This plate closes the back of a welded lift column and carries the control cabinet. Heights are from the floor, y is measured sideways from the column's middle.

- Fits between side walls whose inner faces lie at y ±165, from the base plate at 20 to the cap at 2389
- Cabinet of about 50 kg, hung at four points: y ±130, heights 830 and 1630; it covers heights 695 to 1715
- Sensor leads pass into the cabinet at y -140, height 760, through a 22 mm opening
- Inside, a shelf lies at heights 440 to 450. A chain tensioning bolt passes through it 271 mm in front of the plate's outer face, with its head below and two lock nuts above, the higher one at 498 to 506. A fitter must get a hand and a spanner to all three
- The access must be closable against dust
- 120 a year

The plate has to close a box section and offer threads, so I take 8 mm S235, laser-cut to 330 × 2369 mm and welded between the sides. An M6 thread gets 8 mm of depth in it, plenty for a quarter of a 50 kg cabinet, so no nuts are needed inside a closed column. The threads are cut after welding, when heat can no longer distort them.

The tensioning bolt has to be reached both above and below the shelf. One hatch of 180 × 260 mm, centred at height 420, spans 290 to 550 and so opens both spaces. Its corners have a radius of 30 mm, which spares the fitter's arm and the plate's stress. Six M5 threads round it hold a cover, which stays well below the cabinet's lower edge at 695. The lead opening is a plain 22 mm hole.

The model, in FreeCAD:

```python
"""Column back, lying on its outer face: x is the brief's y, and y is the height from the floor."""

import FreeCAD as App
import Part
from FreeCAD import Vector

BASE_T = 20
COL_Y = 175
COL_TOP = 2395
SIDE_T, BACK_T, CAP_T = 10, 8, 6
COL_IN = COL_Y - SIDE_T
SIDE_TOP = COL_TOP - CAP_T
BACK_HATCH_Z = 420
BACK_HATCH = (180, 260)
BACK_GRID = (206, 143)
LEAD_AT = (-140, 760)
LEAD_HOLE = 22
CAB_SCREW_Y = 130
CAB_SCREW_Z = (830, 1630)
SIDES = (-1, 1)


def field(x0, x1, y0, y1, r=0):
    box = Part.makeBox(x1 - x0, y1 - y0, BACK_T, Vector(x0, y0, 0))
    if r:
        corners = [e for e in box.Edges if e.BoundBox.ZLength > BACK_T / 2]
        box = box.makeFillet(r, corners)
    return box


def holes(points, d):
    return [Part.makeCylinder(d / 2, BACK_T, Vector(x, y, 0)) for x, y in points]


CAB_HOLES = [(s * CAB_SCREW_Y, z) for z in CAB_SCREW_Z for s in (-1, 1)]
BACK_HOLES = [(s * BACK_GRID[0] / 2, BACK_HATCH_Z + k * BACK_GRID[1]) for s in SIDES for k in (-1, 0, 1)]

back = field(-COL_IN, COL_IN, BASE_T, SIDE_TOP)
hatch = field(-BACK_HATCH[0] / 2, BACK_HATCH[0] / 2,
              BACK_HATCH_Z - BACK_HATCH[1] / 2, BACK_HATCH_Z + BACK_HATCH[1] / 2, 30)
back = back.cut(holes(CAB_HOLES, 6) + holes(BACK_HOLES, 5) + [hatch] + holes([LEAD_AT], LEAD_HOLE))

result = back
Part.show(result)
```
